Two brackets, 60 a year, hold a light sensor head between them on the front of a classroom robot. Take the line where the head's end face meets the body's front as datum, x outward along the body, y up from the head's middle and z forward: the body has M3 nuts at x = 6, y = ±6.5, the head has them at z = 8, y = ±6.5, and the body's side is at x = 13.25. Screw heads are 2 mm high and 5.5 mm across flats, and an 8.5 mm socket has to reach first the body's screws and then, past their heads, the sensor head's.

Two faces at a right angle with two screws in each call for a plain angle. The socket sets its thickness. On the head's screws it reaches down to z = 8 - 4.25 = 3.75 mm, and it has to pass over the 2 mm heads on the foot, so the foot may be at most 1.75 mm thick. I take 1.5 mm, which leaves 0.25 mm. The upright leg is also 1.5 mm thick and clears the socket on the foot's screws by the same amount.

The foot is 12.5 mm wide and stays inside the body's side. The upright is 13.75 mm high. The angle is 26 mm long, half a grid pitch beyond the holes at each end. Free corners have a 6 mm radius.

It prints in PLA with the foot on the bed. The holes in the upright leg are teardrops with the peak upward, so they don't sag. The shape is symmetrical about its middle, so one piece serves both sides.

CAD program (CadQuery, mm):

```python
"""Sensor angle."""

import cadquery as cq

PITCH = 13
WALL = 1.5
HOLE, MOUTH = 4, 4.4  # every hole of the grid widens at both faces
DROP = 2.8  # centre to peak of a teardrop hole, which prints in an upright wall without sagging
PLATE_RADIUS = 6
HALF = PITCH / 2
INSET = HALF + WALL / 2  # outer face to first hole on the kit's other angles; here it only goes into the upright's height
HOUSING_WIDTH = 53
HOUSING_BOLTS = WALL + HALF  # so far out, an 8.5 mm socket passes the heads of the screws in the front


def row(count, pitch=PITCH):
    """Evenly spaced positions, centred on zero."""
    return [(k - (count - 1) / 2) * pitch for k in range(count)]


def hole_form(depth, teardrop):
    """The kit's hole, from z = 0 up through a wall; a teardrop's peak points along x."""
    r, flare = HOLE / 2, (MOUTH - HOLE) / 2
    form = (
        cq.Workplane("XZ")
        .polyline([(0, 0), (r + flare, 0), (r, flare), (r, depth - flare), (r + flare, depth), (0, depth)])
        .close()
        .revolve(360, (0, 0), (0, 1))
    )
    if teardrop:
        peak = (
            cq.Workplane("XY")
            .polyline([(0, 0), (0.75 * r, -0.63 * r), (DROP, 0), (0.75 * r, 0.63 * r)])
            .close()
            .extrude(depth)
        )
        form = form.union(peak)
    return form.val()


def kit_holes(plane, points, teardrop=False, depth=WALL):
    """Kit holes to cut, from the plane into the wall; teardrops peak along the plane's x."""
    form = hole_form(depth, teardrop)
    return cq.Workplane(plane).pushPoints(points).eachpoint(lambda loc: form.moved(loc), True)


foot = 3 * PITCH - HOUSING_WIDTH / 2
upright = cq.Plane(origin=(0, 0, 0), xDir=(0, 0, 1), normal=(1, 0, 0))

angle = (
    cq.Workplane("XZ")
    .polyline([(0, 0), (foot, 0), (foot, WALL), (WALL, WALL), (WALL, INSET + HALF), (0, INSET + HALF)])
    .close()
    .extrude(PITCH, both=True)
    .edges("(|Z and >X) or (|X and >Z)")
    .fillet(PLATE_RADIUS)
    .cut(kit_holes(cq.Plane.XY(), [(foot - HALF, y) for y in row(2)]))
    .cut(kit_holes(upright, [(HOUSING_BOLTS, y) for y in row(2)], teardrop=True))
)

result = angle
```
